- One of two straps that hold a 14 kg battery down in a mobile robot.
- Datum: the pack's middle at floor-plate level; x astern, z up, in mm.
- Pack: 220 long, on foam that the strap squeezes from 5 to 3.5. A groove across its top, 30.6 wide and 2 deep, has its floor at z 123.5.
- Ahead: a fixed 3 mm steel upright, near face at x −110.3, with a slot 21 wide from z 121.5 to 125.5.
- Astern: an M5 thread in the floor plate at x 126.
- Nothing may stand above the pack, which is slid out over its surroundings.
- A fitter frees the strap on site with one hand tool.
- Robot stops at up to 1.2 m/s² on its motors, and empty at up to 5.8 m/s² if the supply fails and its spring brakes close.
- 4,000 a year.

The slot ahead lets the strap hook in, so a single M5 screw astern is all that holds it. That makes it a bent strip: 2 mm S235, 30 wide, laser-cut, with two bends, and zinc-plated.

The 2 mm thickness fills the pack's groove exactly, so the strap is flush on top, and the groove keeps it from sliding sideways.

At the front the strip narrows to a tongue 20 wide, which enters the 21 mm slot and reaches 5 mm beyond the upright. The shoulders stay behind on the pack's side.

The rear leg stands 0.3 mm off the pack and goes down to a foot on the floor plate. Its height sets the foam's squeeze, so the fitter has nothing to adjust: he tightens until the foot is down. In the hardest stop, on the spring brakes, the pack pushes with only 14 × 5.8 = 81 N.

The model, in CadQuery:

```python
"""Battery strap. Its tongue hooks into the stay ahead of the pack, so that one screw astern frees it."""

import cadquery as cq

SIDES = (-1, 1)  # left and right, or front and rear
CLEAR = {3: 3.4, 4: 4.5, 5: 5.5, 6: 6.6, 8: 9, 10: 11}
SHEET = 2
BEND = 2
BATTERY = (220, 296, 122)
MAT_T = 3.5
STRAP_W = 30
STRAP_FOOT = BATTERY[0] / 2 + 16
TONGUE_W = 20
STRAP_HALF, STRAP_TOP = BATTERY[0] / 2 + 0.3, MAT_T + BATTERY[2]

at = cq.selectors.NearestToPointSelector

under = STRAP_TOP - SHEET
strap = (
    cq.Workplane("XZ")
    .polyline([
        (-STRAP_HALF - 8, under),
        (STRAP_HALF, under),
        (STRAP_HALF, 0),
        (STRAP_FOOT + 9, 0),
        (STRAP_FOOT + 9, SHEET),
        (STRAP_HALF + SHEET, SHEET),
        (STRAP_HALF + SHEET, STRAP_TOP),
        (-STRAP_HALF - 8, STRAP_TOP),
    ])
    .close()
    .extrude(STRAP_W / 2, both=True)
)

# the bends, inside and outside
strap = strap.edges(at((STRAP_HALF, 0, under)) + at((STRAP_HALF + SHEET, 0, SHEET))).fillet(BEND)
strap = strap.edges(at((STRAP_HALF + SHEET, 0, STRAP_TOP)) + at((STRAP_HALF, 0, 0))).fillet(BEND + SHEET)

# the tongue
strap = strap.cut(
    cq.Workplane("XY", origin=(0, 0, under))
    .pushPoints([(-STRAP_HALF - 9, s * STRAP_W / 2) for s in SIDES])
    .rect(20, STRAP_W - TONGUE_W)
    .extrude(SHEET)
)

# the screw hole in the foot
strap = strap.cut(
    cq.Workplane("XY").center(STRAP_FOOT, 0).circle(CLEAR[5] / 2).extrude(SHEET)
)

result = strap
```
